Spare fibre in a patch panel has to be coiled somewhere it cannot kink. Two of these stand in the drawer, 6,000 a year. Datum: the spool's centre on the drawer's floor.

- Fibre and tube bend no tighter than R37.5; the coils lie loosely, out to about R47, and must not spring off the top.
- Fibres arrive level from sockets 25 and 58 mm above the floor.
- Fixing: two M3 studs, 20 mm in front of and behind the centre, with 7 mm washers and nuts put on from above.
- The floor has an 8 mm hole at the centre, 1.2 mm deep.
- Room: drawer wall 53 mm to one side, splice trays 56 mm to the other, cover 78 mm above the floor.
- Indoors; only the fibre's own springiness loads it.

I make it an open cup in ABS, with the fibre outside and the nuts inside, where they cannot touch it. The barrel is R38 above its rounded foot and widens by 1.5 degrees to R39.7 at the top, so every coil above the foot stays over R37.5.

It is 65 mm high. That puts the underside of its tabs at 63 mm, and fibre from the upper sockets runs in level beneath them. Six tabs, 16 mm wide, reach out to R50: past the coils, yet 3 mm short of the drawer's wall. Gaps between them let a loop be dropped in without threading.

The taper also suits a simple two-plate mould, parted under the tabs: one half draws off the outside downward and the other draws out of the hollow upward. Walls are 2 mm. The sprue sits under the middle of the floor, where its stub hangs in the 8 mm hole and the spool stands flat.

The part in CadQuery (millimetres):

```python
"""Slack spool. Stores spare pigtail and tube under its tabs"""

import cadquery as cq

corner_r = 3
M2 = 2
M3 = 3
M4 = 4
clear_d = {M2: 2.3, M3: 4, M4: 5}  # clearance holes by thread; M3 drops easily over both studs
wall = 2
root_r = 0.5
play = 0.3
spool_pitch = 40
spool_r, spool_h, spool_draft = 38, 65, 1.5
spool_tabs, spool_tab_r, spool_tab_w = 6, 50, 16

part = (
    cq.Workplane("XY")
    .circle(spool_r)
    .extrude(spool_h, taper=-spool_draft)
    .faces("<Z")
    .edges()
    .fillet(1.5 * wall)
    .faces(">Z")
    .shell(-wall)
)

tab = (
    cq.Workplane("XY", origin=(0, 0, spool_h))
    .center(spool_tab_r / 2, 0)
    .rect(spool_tab_r, spool_tab_w)
    .extrude(-wall)
    .edges("|Z")
    .fillet(corner_r)
    .cut(cq.Workplane("XY").circle(spool_r).extrude(spool_h))
)
for i in range(spool_tabs):
    part = part.union(tab.rotate((0, 0, 0), (0, 0, 1), i * 360 / spool_tabs))

part = (
    part.edges("%CIRCLE")
    .filter(lambda e: abs(e.Center().z - (spool_h - wall)) < play and e.radius() > spool_r)
    .fillet(root_r)
)

result = (
    part.faces("<Z")
    .workplane(origin=(0, 0, 0))
    .pushPoints([(0, -spool_pitch / 2), (0, spool_pitch / 2)])
    .hole(clear_d[M3])
)
```
